Four of these hang a thin plastic fairing under the floor of a vehicle's hull, so 40 are needed a year. The fairing's wall is 3.2 mm ASA and leans 6° inward as it goes down; at two of the four places it also curves in plan, to a radius of 274 mm on its hollow inner face. It cannot take threads, and nothing may show outside. With the datum where the wall's inner face meets the underside of the hull floor, an M5 screw comes down through the 3.6 mm floor 16 mm inboard, and nobody can hold a nut below. The fairing weighs about 1 kg and may collect 5 kg of snow; in a 3 g jolt that puts 44 N on each fixing. It must survive salt, melt water and –40 °C.

With nothing allowed to show outside, the fixing has to be bonded to the inner face and offer a captive thread on top. A small angle does both.

I laser-cut it from 2.5 mm aluminium 5052-H32, which bends without cracking at a 2.5 mm inside radius and needs no paint. It is 20 mm wide. The 30 mm leg follows the fairing's wall, so the bend closes to 84° instead of 90° and the glue line stays even from top to bottom. At the two curved places the flat leg meets the wall at its edges first, and the glue is 10² / (2 × 274) = 0.18 mm thicker in the middle, so it must be a glue that fills such a gap. The 26 mm leg lies flat under the hull floor.

A 6.4 mm hole, 16 mm from the corner, takes a pressed-in M5 clinch nut. That leaves room for the nut's body beside the bend, and 10 mm to the free edge.

At 44 N the upper leg bends most at the screw, where the hole leaves 13.6 mm of its width: 44 × 16 / 14.2 = 50 MPa, well inside what the sheet carries.

The part in FreeCAD (millimetres):

```python
"""Fairing clip."""

import math

import FreeCAD as App
import Part
from FreeCAD import Vector


def sin(degrees):
    return math.sin(math.radians(degrees))


def cos(degrees):
    return math.cos(math.radians(degrees))


FAIRING_LEAN = 6
CLIP_T = 2.5
CLIP_W = 20
CLIP_LEGS = (26, 30)
CLIP_SCREW = 16


def folded(path, thickness, radius, width):
    """A strip of sheet, centred on y = 0. path is one of its faces in side view; the metal lies to the left of it."""
    ways = [(b - a).normalize() for a, b in zip(path, path[1:])]
    far, bends = [], []
    for point, before, after in zip(path, ways[:1] + ways, ways + ways[-1:]):
        a, b = Vector(-before.z, 0, before.x), Vector(-after.z, 0, after.x)
        turn = before.x * after.z - before.z * after.x
        across = point + (a + b) * (thickness / (1 + a.dot(b)))
        far.append(across)
        if abs(turn) > 1e-9:
            outer, inner = (point, across) if turn > 0 else (across, point)
            bends += [(outer, radius + thickness), (inner, radius)]

    outline = path + far[::-1]
    profile = Part.Face(Part.makePolygon(outline + outline[:1]))
    profile.translate(Vector(0, -width / 2, 0))
    strip = profile.extrude(Vector(0, width, 0))
    for corner, bend_radius in bends:
        edges = [e for e in strip.Edges if (e.CenterOfMass - corner).Length < 1e-4]
        strip = strip.makeFillet(bend_radius, edges)
    return strip


CLINCH = {3: (4.2, 6.3, 1.5), 4: (5.4, 7.9, 2), 5: (6.4, 8.7, 2), 6: (8.7, 11, 4)}  # self-clinching nuts: hole, body, height


def clip_path():
    top, side = CLIP_LEGS
    return [Vector(top, 0, 0), Vector(0, 0, 0), Vector(side * sin(FAIRING_LEAN), 0, -side * cos(FAIRING_LEAN))]


def make_fairing_clip():
    clip = folded(clip_path(), CLIP_T, CLIP_T, CLIP_W)
    hole = Part.makeCylinder(CLINCH[5][0] / 2, CLIP_T, Vector(CLIP_SCREW, 0, -CLIP_T))
    return clip.cut(hole)


result = make_fairing_clip()
Part.show(result)
```
